Each stabiliser arm ends in an M16 screw foot, and this is the nut it turns in. It must also tell a switch whether the foot stands on the floor. Measure from the arm's underside at the foot's axis. The arm is a tube 70 mm high with a 25 mm hole through both walls. A shoulder screw, 8 mm across, hangs from the arm 22 mm outboard of the axis; its head begins 16 mm down. The switch is 27 mm inboard: its body reaches 3 mm down, its plunger is pressed at 4 mm and free at 7 mm. With the foot loaded, up to 11 kN, the plunger must be pressed; with it raised, free. The nut must not turn or leave the upper wall. Outdoors. 480 a year.

The nut floats: load lifts it against the arm, and its own weight drops it when the foot is raised.

A 35 mm collar bears on the arm over 471 mm², 23 MPa at 11 kN. Below the collar, 4 mm down, a flange 64 mm across presses the plunger and clears the switch's body by 1 mm. The flange's underside is at 10 mm, so the nut can fall 6 mm before the screw's head stops it. The plunger is then free by 3 mm. The same screw passes a 9 mm hole in the flange and stops the nut turning.

The stem is 24.6 mm, loose in its 25 mm holes, and stands 8 mm above the arm. Dropped, it still shows 2 mm.

The M16 thread is 32 mm long, with clearance above. All of it is round except one hole, so it is turned from S355 bar and zinc plated.

CAD program (CadQuery, mm):

```python
"""Foot nut."""

import cadquery as cq

CLEAR = {3: 3.4, 4: 4.5, 5: 5.5, 6: 6.6, 8: 9, 10: 11, 12: 13.5, 16: 17.5, 20: 22, 30: 33}  # ISO 273 medium
RIGGER = 70
FOOT_NUT, FOOT_COLLAR, FOOT_THREAD_L = 25, (35, 10), 32
NUT_PLAY = 0.4
NUT_FLANGE = (64, 6)
NUT_PROUD = 8
NUT_SCREW_AT = 22

r, collar, low, free = (FOOT_NUT - NUT_PLAY) / 2, FOOT_COLLAR[0] / 2, -FOOT_COLLAR[1], CLEAR[16] / 2
flange, step, top = NUT_FLANGE[0] / 2, low + NUT_FLANGE[1], RIGGER + NUT_PROUD

part = (
    cq.Workplane("XZ")
    .polyline([
        (8, low),
        (flange, low),
        (flange, step),
        (collar, step),
        (collar, 0),
        (r, 0),
        (r, top - 1),
        (r - 1, top),
        (free, top),
        (free, low + FOOT_THREAD_L + 0.3),
        (8, low + FOOT_THREAD_L),
    ])
    .close()
    .revolve(360, (0, 0), (0, 1))
)
screw_hole = (
    cq.Workplane("XY", origin=(0, 0, low))
    .center(NUT_SCREW_AT, 0)
    .circle(CLEAR[8] / 2)
    .extrude(step - low)
)

result = part.cut(screw_hole)
```
